This carriage slides on a 30° slope and supports a tilting platform on one ball. Datum: middle of its rail's top face; x up the slope, z square to it, mm.
- Rail below: 30 x 8.2; M1.6 screws at (±10, 1.85), 2 mm dowels at (±10, -1.85).
- Fixed rails beside it are level with the datum from y ±4.4 outward. Their 3 mm screw heads at y ±6.65 must be reachable from above.
- The ball's stud stands plumb, its shoulder at x -7.59, z 2.85; collar 2.7, shank 1.75 x 2.3.
- A double-coil spring, 2.5 across and 5.8 long, lies across the carriage at x 3.4, z 1.95. Its legs reach a link at x -3.5, z 2.2; its tails run outward to x 7.2.
- A 0.6 plate with an M2 screw at x 6.7 covers the coils.
- The platform tilts ±15° and twists ±20° above; its screws dip lowest near x 0.
- Stay under the platform's top, 9.5 plumb above the datum.
- 2 N down, 2 N sideways; 240 a year.

Everything here competes for one narrow bar. I make it 8.4 wide: that fits between the fixed rails' inner edges and leaves their screw heads open. It is 30 long, like its rail, and 3.5 high, milled from 6061-T6.

From the top, a nest is cut to 0.5 above the rail. It holds the coils, with side ways for the tails and a wide one for the legs and link. The cover plate sits 0.3 deep in a seat that keeps it square.

The stud's spot face, 3 across, and its 1.8 hole are cut on an angle plate, so the stud stands plumb on a full shoulder.

Between x -1.4 and 2.2 a dip, 0.7 deep with 45° flanks, gives the platform's screws room when it tilts and twists. The outer top corner would stand above the platform, so it is cut level 8.7 above the datum. Press-fit dowels align the rail; the screws thread into the bar itself.

The part in CadQuery (millimetres):

```python
"""Guide carriage."""

import math
import cadquery as cq

PITCH = {1.6: 0.35, 2: 0.4, 2.5: 0.45, 3: 0.5, 4: 0.7}
DRILL_ANGLE = 140
SLIDE_L = 30
BED_H = 4
RAIL_H = 4
RAIL_PITCH = 10
RAIL_HOLE_Y = 1.85
SIDE_HOLE_D = 1.5
SIDE_HOLE_DEPTH = 2
POCKET_CORNER = 1.1
DOWEL_D = 2
RAMP, RAMP_R, RAMP_Z = 30, 39.5, 28.6  # slope, and middle of the underside of the fixed rails' bed; this, BALL_R, STUD_Z and RIDER_CROWN_Z are measured from the robot's axis and underside
RIDER_W, RIDER_H, RIDER_END_X, RIDER_WINDOW_X, RIDER_HOLE_Z, RIDER_TAP = 8.4, 3.5, 12.5, 3.2, 2, (1.6, 2.2)
RIDER_CROWN_Z = 44.2  # its high corner is cut level, under the platform's top
DIP_X, DIP_DEPTH = (-1.4, 2.2), 0.7  # floor of a dip with 45 degree flanks, for lug and hook screws when the platform tilts and twists at once
BALL_R = 27.5
STUD_Z = 34.2
STUD_HOLE_D = 1.8
STUD_HOLE_DEPTH = 2.4
STUD_SPOT_D = 3
COIL_X = 3.4
NEST_L, NEST_W, NEST_FLOOR, NEST_CORNER, TAIL_WAY_W, TAIL_WAY_X, LEG_WAY_W, LEG_WAY_X = 2.7, 6.6, 0.5, 0.55, 1.15, 7.8, 4.4, -6.4
KEEPER_SINK = 0.3
KEEPER_PLAY = 0.1
KEEPER_END_X = 8.55
KEEPER_SCREW_X = 6.7
NEST_X, KEEPER_Z = COIL_X - NEST_L / 2, RIDER_H - KEEPER_SINK
RAMP_SIN, RAMP_COS = math.sin(math.radians(RAMP)), math.cos(math.radians(RAMP))
ON_RIDER = cq.Plane(
    origin=(RAMP_R - (BED_H + RAIL_H) * RAMP_SIN, 0, RAMP_Z + (BED_H + RAIL_H) * RAMP_COS),
    xDir=(RAMP_COS, 0, RAMP_SIN),
    normal=(-RAMP_SIN, 0, RAMP_COS),
)
STUD_IN_RIDER = cq.Plane(
    origin=ON_RIDER.toLocalCoords(cq.Vector(BALL_R, 0, STUD_Z)),
    xDir=(RAMP_COS, 0, -RAMP_SIN),
    normal=(RAMP_SIN, 0, RAMP_COS),
)
CENTRE_SCREWS, CENTRE_DOWELS = ([(x, y) for x in (-RAIL_PITCH, RAIL_PITCH)] for y in (RAIL_HOLE_Y, -RAIL_HOLE_Y))
RIDER_HOLES = [(-RIDER_END_X, 0), (RIDER_END_X, 0)]


def bored(plane, d, depth):
    return cq.Workplane(plane).circle(d / 2).extrude(-depth)


def drilled(plane, d, depth):
    point = d / 2 / math.tan(math.radians(DRILL_ANGLE / 2))
    drill = (
        cq.Workplane("XZ")
        .polyline([(0, 0), (d / 2, 0), (d / 2, -depth), (0, -depth - point)])
        .close()
        .revolve(360, (0, 0, 0), (0, 1, 0))
    )
    return cq.Workplane(obj=drill.val().moved(plane.location))


def tapped(plane, m, thread, drill):
    return bored(plane, m, thread).union(drilled(plane, m - PITCH[m], drill))


def side_holes(x, z):
    """Places on both long side faces, pointing out of them."""
    return [
        cq.Plane(origin=(x, side * RIDER_W / 2, z), xDir=(1, 0, 0), normal=(0, side, 0))
        for side in (-1, 1)
    ]


def pocket(x_min, x_max, width, corner, floor, y=0):
    return (
        cq.Workplane("XY")
        .box(x_max - x_min, width, RIDER_H, centered=(False, True, False))
        .edges("|Z")
        .fillet(corner)
        .translate((x_min, y, floor))
    )


def nest():
    """Room for the hold-down spring's coils, its two tails, and its legs with the link."""
    room = pocket(NEST_X, NEST_X + NEST_L, NEST_W, NEST_CORNER, NEST_FLOOR)
    for side in (-1, 1):
        y = side * (NEST_W - TAIL_WAY_W) / 2
        room = room.union(pocket(NEST_X, TAIL_WAY_X, TAIL_WAY_W, NEST_CORNER, NEST_FLOOR, y))
    return room.union(pocket(LEG_WAY_X, COIL_X, LEG_WAY_W, POCKET_CORNER, NEST_FLOOR))


def keeper_seat():
    return pocket(NEST_X, KEEPER_END_X + KEEPER_PLAY, NEST_W, NEST_CORNER, KEEPER_Z)


RIDER_SIDE_HOLES, RIDER_WINDOWS = (side_holes(x, RIDER_HOLE_Z) for x in (-RIDER_END_X, RIDER_WINDOW_X))

dip = (
    cq.Workplane("XZ")
    .polyline([
        (DIP_X[0] - DIP_DEPTH, RIDER_H),
        (DIP_X[0], RIDER_H - DIP_DEPTH),
        (DIP_X[1], RIDER_H - DIP_DEPTH),
        (DIP_X[1] + DIP_DEPTH, RIDER_H),
    ])
    .close()
    .extrude(RIDER_W, both=True)
)

rider = (
    cq.Workplane("XY")
    .box(SLIDE_L, RIDER_W, RIDER_H, centered=(True, True, False))
    .cut(nest())
    .cut(keeper_seat())
    .cut(dip)
)

top = cq.Workplane("XY", origin=(0, 0, RIDER_H))
rider = rider.copyWorkplane(top).pushPoints(CENTRE_SCREWS + RIDER_HOLES).hole(1.6)
rider = rider.copyWorkplane(top).pushPoints(CENTRE_DOWELS).hole(DOWEL_D)
rider = rider.copyWorkplane(top).pushPoints([(KEEPER_SCREW_X, 0)]).hole(2)

for place in RIDER_SIDE_HOLES:
    rider = rider.cut(tapped(place, 1.6, *RIDER_TAP))
for place in RIDER_WINDOWS:
    rider = rider.cut(bored(place, SIDE_HOLE_D, SIDE_HOLE_DEPTH))

# the stud stands plumb
rider = rider.cut(cq.Workplane(STUD_IN_RIDER).circle(STUD_SPOT_D / 2).extrude(RIDER_H))
rider = rider.cut(drilled(STUD_IN_RIDER, STUD_HOLE_D, STUD_HOLE_DEPTH))

crown = (
    cq.Workplane(STUD_IN_RIDER)
    .workplane(offset=RIDER_CROWN_Z - STUD_Z)
    .rect(2 * SLIDE_L, 2 * SLIDE_L)
    .extrude(SLIDE_L)
)
rider = rider.cut(crown)

result = rider
```
